We need 240 of these a year, four to an aircraft. The aircraft weighs 13 kg and comes down under a parachute at 4.0 m/s onto stubble and stones, often drifting sideways. Each pad must absorb 26 J and pass on no more than 1.2 kN.

It sits root up in a level round seat, 120.6 mm inside with a rim 4 mm deep. In the seat's middle stands a boss, 10 mm across and 9 high, with an M4 thread. A 20 mm washer, 1.5 thick, and a screw head 2.2 high go on the boss.

Measured down from the seat, a hook on the belly reaches 12 mm and the lowered camera 56 mm; the aircraft must be able to stand on the ground with the camera down. The camera's centre is 20 mm below the seat and 182 mm away from the pad's axis, and must see under the pad at 20 degrees below the horizon. Crews change pads in the field.

The pad is spent in use, so it should be cheap and simple: expanded polypropylene of 20 g/L, milled from plank. It crushes at about 0.13 MPa.

A height of 60 mm keeps the lowered camera 4 mm off the ground. The pad is a cone, 120 mm at the root and 64 at the sole. The force then starts near 0.37 kN and reaches about 1.0 kN after the 38 mm that 26 J takes. The screw head leaves 47 mm to crush. The wide root also keeps the pad from folding in a drift, and the narrow sole lets the camera see past from 15 degrees down.

The first 5 mm at the root are straight, to fill the seat's rim. A 9.7 mm bore grips the 10 mm boss. A 21 mm counterbore from the sole leaves 9.5 mm of foam, which the washer squeezes by 0.5 mm onto the boss. One screw changes the pad.

The part in OpenSCAD (millimetres):

```openscad
// Landing pad. Stands on its root. It lies in its seat's rim, and one screw changes it.

$fn = 192;

PAD_ROOT = 120;
PAD_SOLE = 64;
PAD_H = 60;
PAD_LAND = 5;
PAD_BOSS = [10, 9];
PAD_BORE = 9.7;
PAD_WASHER = [20, 1.5];
PAD_SQUEEZE = 0.5;

eps = 0.01;

module pad() {
    difference() {
        union() {
            cylinder(h = PAD_LAND, r = PAD_ROOT / 2);
            translate([0, 0, PAD_LAND])
                cylinder(h = PAD_H - PAD_LAND, r1 = PAD_ROOT / 2, r2 = PAD_SOLE / 2);
        }
        translate([0, 0, -eps])
            cylinder(h = PAD_H + 2 * eps, r = PAD_BORE / 2);
        translate([0, 0, PAD_BOSS[1] + PAD_SQUEEZE])
            cylinder(h = PAD_H - PAD_BOSS[1] - PAD_SQUEEZE + eps, r = PAD_WASHER[0] / 2 + 0.5);
    }
}

pad();
```
